- Holds a small trailing wheel under a floor robot and swivels freely all round. Heights in mm above the floor.
- Wheel: 20 across, 14 wide, on a 3 mm steel pin, 20 long. Its axle trails the swivel axis by 9.
- Swivel: a 4 mm steel stem turns in the robot's body above and ends at 19.2.
- Room: a round well, 39.6 across, with its roof at 26. The robot's weight comes down through this roof.
- Load up to 60 N when a cat stands above.
- Must ride up on rug and tile edges of 10 mm.
- Hair and dust; no lubrication after assembly.
- 150,000 a year.

Swivelling lightly under 60 N is the first concern. The fork bears on the well's roof with a face only 6 mm across, so friction has a short lever.

Below it a disc, 37.4 mm wide and 2.4 thick, nearly fills the well and keeps hair out. Two cheeks, 3.2 mm thick, hang from the disc with at least 0.1 mm of room on each side of the wheel. The axle pin is pressed into both, where 60 N makes about 4 MPa. The stem is pressed into a hub that reaches down to its end and still clears the wheel.

The cheeks run ahead of the wheel and slope up at 24°, from 3 to 10.6 mm above the floor. An edge meets this slope first and lifts the wheel.

It is moulded in PA6, tough enough for knocks against sills. A straight side pin forms the axle's holes.

The part in FreeCAD (millimetres):

```python
"""Caster fork."""

import math

import FreeCAD as App
import Part
from FreeCAD import Vector

DRAFT = 1
PIN_D = 3
PRESS = 0.03
SIDES = {"Left": 1, "Right": -1}
CASTER_TRAIL = 9
CASTER_D = 20
CASTER_W = 14
FORK_D, FORK_Z, FORK_T, CASTER_ROOF, CASTER_TOP, STEM_D, STEM_L, THRUST_D = 37.4, 21.5, 2.4, 26, 41, 4, 22, 6
CHEEK = [(-15.4, 10.6), (1.5, 3), (12, 3), (15.4, 8), (15.4, FORK_Z), (-15.4, FORK_Z)]  # side view (y, z): its nose lifts the wheel onto an edge


def rect(x0, x1, y0, y1, z, inset=0):
    """A rectangular wire at height z, drawn in by the inset on every side."""
    x0, x1, y0, y1 = x0 + inset, x1 - inset, y0 + inset, y1 - inset
    return Part.makePolygon([Vector(x0, y0, z), Vector(x1, y0, z), Vector(x1, y1, z), Vector(x0, y1, z), Vector(x0, y0, z)])


def disc(d, z0, z1, draft=DRAFT):
    """A round boss or pocket from z0 to z1; it narrows by the draft on the way."""
    length = abs(z1 - z0)
    end = d / 2 - length * math.tan(math.radians(draft))
    return Part.makeCone(d / 2, end, length, Vector(0, 0, z0), Vector(0, 0, z1 - z0))


cheek, axle, top, foot = CASTER_W / 2 + 0.1, CASTER_D / 2, FORK_Z + FORK_T, CASTER_TOP + 0.2 - STEM_L

points = [Vector(-20, y, z) for y, z in CHEEK]
side_view = Part.Face(Part.makePolygon(points + points[:1])).extrude(Vector(40, 0, 0))
cheeks = []
for s in SIDES.values():
    x0, x1 = sorted((s * cheek, s * (cheek + 3.2)))
    y0, y1 = CHEEK[-1][0], CHEEK[-2][0]
    inset = FORK_Z * math.tan(math.radians(DRAFT))
    blank = Part.makeLoft([rect(x0, x1, y0, y1, FORK_Z), rect(x0, x1, y0, y1, 0, inset)], True, True)
    cheeks.append(blank.common(side_view))

plate = disc(FORK_D, FORK_Z, top)
boss = disc(STEM_D + 4, FORK_Z, foot)
shoulder_z = CASTER_ROOF - 0.8
collar = Part.makeCone(STEM_D / 2 + 2.2, STEM_D / 2 + 2.1, shoulder_z - top, Vector(0, 0, top))
thrust = Part.makeCone(STEM_D / 2 + 2.1, THRUST_D / 2, CASTER_ROOF - shoulder_z, Vector(0, 0, shoulder_z))  # a narrow thrust face swivels lightly
fork = plate.multiFuse(cheeks + [boss, collar, thrust]).removeSplitter()

fork = fork.cut(Part.makeCylinder((STEM_D - PRESS) / 2, CASTER_ROOF - foot, Vector(0, 0, foot)))
fork = fork.cut(disc(STEM_D + 0.5, CASTER_ROOF, CASTER_ROOF - 0.6, 20))
fork = fork.cut(Part.makeCylinder((PIN_D - PRESS) / 2, 24, Vector(-12, CASTER_TRAIL, axle), Vector(1, 0, 0)))

result = fork
Part.show(result)
```
